Eight posts hold the top deck of a small quadcopter above its floor plate. 160,000 are needed a year.

- The deck faces are 34 mm apart.
- An M3 screw enters each end on the axis. It reaches 5 mm in at the top, and 5 or 6.5 mm at the bottom.
- Four of the posts pass through moulded sleeves whose narrowest bore is 6.55 mm. The sleeves must slide on freely. They then cover these posts up to the deck, all but 1.2 mm at the foot, where an O-ring lies.
- The lower screw is fixed with thread locker. The upper one is undone in service, and the post must not turn with it; a spanner may be used on the four posts without sleeves.
- In a 20 g landing the 0.9 kg battery on the deck presses with 177 N. It rests between the four middle posts, which have no sleeves and take about 44 N each.
- Every gram counts, and the posts are in plain sight.

The load is small: 44 N on about 19 mm2 is 2.3 MPa. The thread and the sleeve set the size instead. Hexagon bar gives a spanner its flats with no milling. At 5.5 mm across flats it leaves 1.25 mm of wall outside an M3 thread and measures 6.35 mm over the corners, 0.2 mm under the sleeve's bore. A 6 mm hexagon would be 6.9 mm over the corners and wouldn't enter. Once a sleeve is on, no spanner reaches its post: there the thread locker below holds the post while the upper screw, which has none, is undone. So the lower screw is locked and drawn tight before the sleeve goes on.

I use aluminium 6061-T6, sawn to length and then faced to 34 mm, drilled and tapped at both ends. The thread is 9 mm deep in an 11 mm hole, so the 6.5 mm screw never bottoms. Both ends are alike, so nobody can fit the post upside down. The corners are chamfered at the ends, which also leads a sleeve on. Black anodising finishes it.

The part in build123d (millimetres):

```python
"""Standoff."""

from math import radians, tan
from build123d import *

STANDOFF_L = 34
STANDOFF_AF, STANDOFF_FACE, STANDOFF_THREAD, STANDOFF_DRILLED, M3_TAP_DRILL = 5.5, 5.3, 9, 11, 2.5  # hexagon bar

flat, face, point = STANDOFF_AF / 2, STANDOFF_FACE / 2, M3_TAP_DRILL / 2 / tan(radians(59))
with BuildPart() as post:
    with BuildSketch():
        RegularPolygon(flat, 6, major_radius=False)
    extrude(amount=STANDOFF_L)
    with BuildSketch(Plane.XZ):  # the corners are chamfered
        Polygon((0, 0), (face, 0), (face + 1, 1), (face + 1, STANDOFF_L - 1), (face, STANDOFF_L), (0, STANDOFF_L), align=None)
    revolve(axis=Axis.Z, mode=Mode.INTERSECT)
    with BuildSketch(Plane.XZ):  # M3 in both ends
        Polygon((0, 0), (1.5, 0), (1.5, STANDOFF_THREAD), (M3_TAP_DRILL / 2, STANDOFF_THREAD), (M3_TAP_DRILL / 2, STANDOFF_DRILLED),
                (0, STANDOFF_DRILLED + point), align=None)
        mirror(about=Plane.XZ.offset(-STANDOFF_L / 2))
    revolve(axis=Axis.Z, mode=Mode.SUBTRACT)

result = post.part
```
